- Guides one of the two rods on which a robot's sprung front bumper moves back by 10 mm, and holds the switch that it trips.
- Datum: a front caster's swivel axis, and the underside of the 3 mm sheet foot above that caster. y runs rearward.
- The foot bends up into an upright leg with its front face at y 24; inner bend radius 4.
- The rod is 10 mm thick, level along y, 23 mm above the datum. It needs 3 mm of sideways freedom each way, as the bumper may be hit off-centre.
- Two M5 screws come through the leg at x ±9, 37 up, and reach 15 mm out of it. Two more go down to the caster at x ±15, y 0.
- The bumper's 28 mm spring and its stop bear on the front face, at y −33.
- The switch lies on top, 45 up, on two 2.9 mm tapping screws at y −25 and −3.
- 400 N from the caster; wet grit.
- 400 a year.

A rod that slides in wet grit wants a plastic bearing without grease, so the whole block is acetal. It fills the corner between foot and leg, 42 mm wide, and guides the rod over 57 mm of length. The caster's screws pass right through it, so it also backs the thin foot against the caster's push.

The rod runs in a level slot, 16 mm wide and 10.2 high. That gives the 3 mm each way, but almost no play up and down, so the bumper doesn't droop.

The holes are set to miss each other: the caster's pass 4 mm beside the slot, the M5 threads 6 mm above it, and the switch's 11 mm deep pilot holes end 6 mm above it.

The section is the same across the width, with a 5 mm bevel that clears the sheet's bend. I saw the blocks from a bevelled strip, mill the slot from both ends and drill in a jig. A mould would not pay at this number.

The part in FreeCAD (millimetres):

```python
"""Bumper guide. Sits in the corner of the bulkhead's leg and foot; its origin is that of the front caster under it."""

import FreeCAD as App
import Part
from FreeCAD import Vector

SHEET = 3
FRONT_Y = 10  # front face of the front bulkhead
ROLLER_H = 63
ROLLER_BOLTS = 30
TIP_Y = -14
FOOT_Z = ROLLER_H
PIN_D = 10
LUG_HOLE = PIN_D + 0.2
ROD_Z = 86
GUIDE_Y = -47
GUIDE_TOP = 108
STIFFENER = (40, 12)
GUIDE_SLOT = 16
SIDES = (-1, 1)
X, Y, Z = Vector(1, 0, 0), Vector(0, 1, 0), Vector(0, 0, 1)
CLEAR = {3: 3.4, 4: 4.5, 5: 5.5, 6: 6.6, 8: 9}
PITCH = {3: 0.5, 4: 0.7, 5: 0.8, 6: 1, 8: 1.25}


def drill(shape, spots, diameter, depth, above=1):
    """Cuts holes into the shape, down from each spot."""
    return shape.cut([Part.makeCylinder(diameter / 2, depth + above, at - Z * depth) for at in spots])


SWITCH_Y = -28
GUIDE_SCREWS = [Vector(s * 9, STIFFENER[1], GUIDE_TOP - 8) for s in SIDES]


def blind_thread(d, length, at, way):
    """A tapped hole from a point, the given way, with the core drill's run-out and point."""
    core, depth = round(d - PITCH[d], 1), length + 3 * PITCH[d]
    thread = Part.makeCylinder(d / 2, length, at, way)
    run_out = Part.makeCylinder(core / 2, depth - length, at + way * length, way)
    point = Part.makeCone(core / 2, 0, 0.3 * core, at + way * depth, way)
    return thread.multiFuse([run_out, point])


GUIDE_W, GUIDE_BACK, GUIDE_H = 42, FRONT_Y - TIP_Y, GUIDE_TOP - FOOT_Z
ROLLER_HOLES = [Vector(s * ROLLER_BOLTS / 2, 0, GUIDE_H) for s in SIDES]
SWITCH_HOLES = [Vector(0, SWITCH_Y - TIP_Y + s * 11, GUIDE_H) for s in SIDES]
GUIDE_BORE, GUIDE_PILOT, GUIDE_THREAD = Vector(0, GUIDE_BACK, ROD_Z - FOOT_Z), 2.3, 17
GUIDE_SECTION = [(GUIDE_Y - TIP_Y, SHEET), (GUIDE_BACK - 5, SHEET), (GUIDE_BACK, SHEET + 5), (GUIDE_BACK, GUIDE_H), (GUIDE_Y - TIP_Y, GUIDE_H)]
GUIDE_THREADS = [Vector(at.x, GUIDE_BACK, at.z - FOOT_Z) for at in GUIDE_SCREWS]


def guide_slot():
    r = LUG_HOLE / 2
    c = GUIDE_SLOT / 2 - r
    top_left, top_right = GUIDE_BORE - X * c + Z * r, GUIDE_BORE + X * c + Z * r
    low_left, low_right = GUIDE_BORE - X * c - Z * r, GUIDE_BORE + X * c - Z * r
    return Part.Face(Part.Wire([
        Part.LineSegment(top_left, top_right).toShape(),
        Part.Arc(top_right, GUIDE_BORE + X * (c + r), low_right).toShape(),
        Part.LineSegment(low_right, low_left).toShape(),
        Part.Arc(low_left, GUIDE_BORE - X * (c + r), top_left).toShape(),
    ]))


section = [Vector(-GUIDE_W / 2, y, z) for y, z in GUIDE_SECTION]
part = Part.Face(Part.makePolygon(section + section[:1])).extrude(X * GUIDE_W)
part = part.cut(guide_slot().extrude(Y * (GUIDE_Y - FRONT_Y)))
part = part.cut([blind_thread(5, GUIDE_THREAD, at, Y * -1) for at in GUIDE_THREADS])
part = drill(part, ROLLER_HOLES, CLEAR[5], GUIDE_H)
part = drill(part, SWITCH_HOLES, GUIDE_PILOT, 11)

result = part
Part.show(result)
```
